Please design the crossbar handle that tops each control lever of a water-worked toy excavator. A child pushes and pulls it fore and aft, usually with up to 10 N and at worst with 25 N.

The datum is the bar's axis, 31.2 mm from the lever's pivot. The lever's top face lies 2.8 mm below it. From there a socket goes down 7.0 mm. It measures 3.42 mm fore and aft by 5.62 mm across. Six small ribs inside it reach in to 3.2 and 5.4 mm, and crush as the handle is pressed home. There are no screws and no glue.

Three levers stand side by side at 26 mm, and the handles must pass each other freely. It should be kind to the hand and contrast with the dark lever. Three per toy make 180,000 a year.

Fingers need a bar they can push from behind and hook from in front. A length of 20 mm leaves 6 mm between neighbours. The bar is 5.6 mm thick, slightly crowned, with rounded ends.

Its stem is 3.4 × 5.6 mm and fills the socket, whose ribs bite 0.2 mm into the fit. The last 1.2 mm tapers to find the mouth. The stem ends 0.3 mm short of the floor, so the bar comes down on the lever's top.

At 25 N the stem bends at the lever's top: 25 × 2.8 = 70 N·mm on about 10 mm³ gives 7 MPa, which is little for ABS.

I injection mould it in white ABS, parted along the bar. A solid bar would sink as it cools, so two pockets from below bring its walls to about 1.7 mm. A third cores the stem to walls of 1.1 to 1.2 mm. All three are hidden from above.

CAD program (CadQuery, mm):

```python
"""Grip."""

import cadquery as cq

RIB_DRAFT = 0.6
GRIP_D, GRIP_L, STEM, STEM_L, STEM_SEAT = 5.6, 20, (3.4, 5.6), 9.5, 5.5


def make_grip():
    r, half = GRIP_D / 2, GRIP_L / 2

    barrel = (
        cq.Workplane("XY")
        .polyline([(0, -half), (r - 0.2, -half + 0.2), (r, 0), (r - 0.2, half - 0.2), (0, half)])
        .close()
        .revolve(360, (0, 0, 0), (0, 1, 0))
        .edges("%CIRCLE")
        .edges("<Y or >Y")
        .fillet(1)
    )

    section = cq.Sketch().rect(*STEM).vertices().fillet(0.6)
    stem = (
        cq.Workplane("XY")
        .placeSketch(section)
        .extrude(-r - STEM_SEAT)
        .faces("<Z")
        .workplane()
        .placeSketch(section)
        .extrude(STEM_L - r - STEM_SEAT, taper=10)
    )

    openings = (
        cq.Sketch()
        .push([(0, way * 6.2) for way in (-1, 1)])
        .rect(2.2, 4.6)
        .reset()
        .vertices()
        .fillet(0.6)
    )
    bottom = cq.Workplane("XY", origin=(0, 0, -STEM_L))
    side_pockets = bottom.placeSketch(openings).extrude(STEM_L + 1, taper=RIB_DRAFT)
    stem_pocket = (
        cq.Workplane("XY", origin=(0, 0, -STEM_L))
        .rect(1.2, 3.2)
        .extrude(STEM_L + 1, taper=RIB_DRAFT)
    )

    return barrel.union(stem).cut(side_pockets).cut(stem_pocket)


result = make_grip()
```
